- Joins lifting actuators, a cable pulley and a squeegee arm to their forked brackets in a floor scrubber. Five joints per machine, 1,500 pins a year.
- Fork: two steel cheeks, each 6 mm thick, 28 mm apart inside and 40 mm over the outside, with 12.2 mm holes. The cheeks are welded on singly.
- Between them: an eye, pulley or tube, 25 to 26 mm wide, with a bore of 12 to 12.2 mm.
- Worst load: 1,500 N across the pin, from the deck actuator, with slow swinging.
- It must come out in service with hand tools.
- Floor spray and detergent.

The smallest bore is 12 mm, so the shank is 11.92 mm and slides through every joint.

Strength is no issue. Two shear faces carry 1,500 / (2 x 111.6) = 6.7 MPa. Bending between the cheeks gives 750 x 10.5 / 166 = 47 MPa, so S235 will do.

A head of 18 x 3 mm stops it on one side. On the other, a groove of 9 mm diameter and 1.15 mm width takes a standard 1.1 mm E-clip, which a screwdriver pushes off. The grip from head to groove is 40.8 mm over a 40 mm fork, which leaves 0.8 mm for the spread of the welded cheeks. The tail ends in a 0.8 mm chamfer that finds the far hole.

It is turned from bar and parted off in one pass, then tumbled and zinc-plated.

The model, in CadQuery:

```python
"""Clevis pin."""

import cadquery as cq

PIN_D, PIN_HEAD, CLEVIS_GRIP, CLIP_GROOVE = 12, 18, 40.8, (9, 1.15)


def pin_profile(grip):
    r, (groove, width) = PIN_D / 2 - 0.04, CLIP_GROOVE
    return [
        (PIN_HEAD / 2, -3),
        (PIN_HEAD / 2, 0),
        (r, 0),
        (r, grip),
        (groove / 2, grip),
        (groove / 2, grip + width),
        (r, grip + width),
        (r, grip + 3),
        (r - 0.8, grip + 3.8),
    ]


result = (
    cq.Workplane("XZ")
    .polyline([(0, -3), *pin_profile(CLEVIS_GRIP), (0, CLEVIS_GRIP + 3.8)])
    .close()
    .revolve(360, (0, 0, 0), (0, 1, 0))
)
```
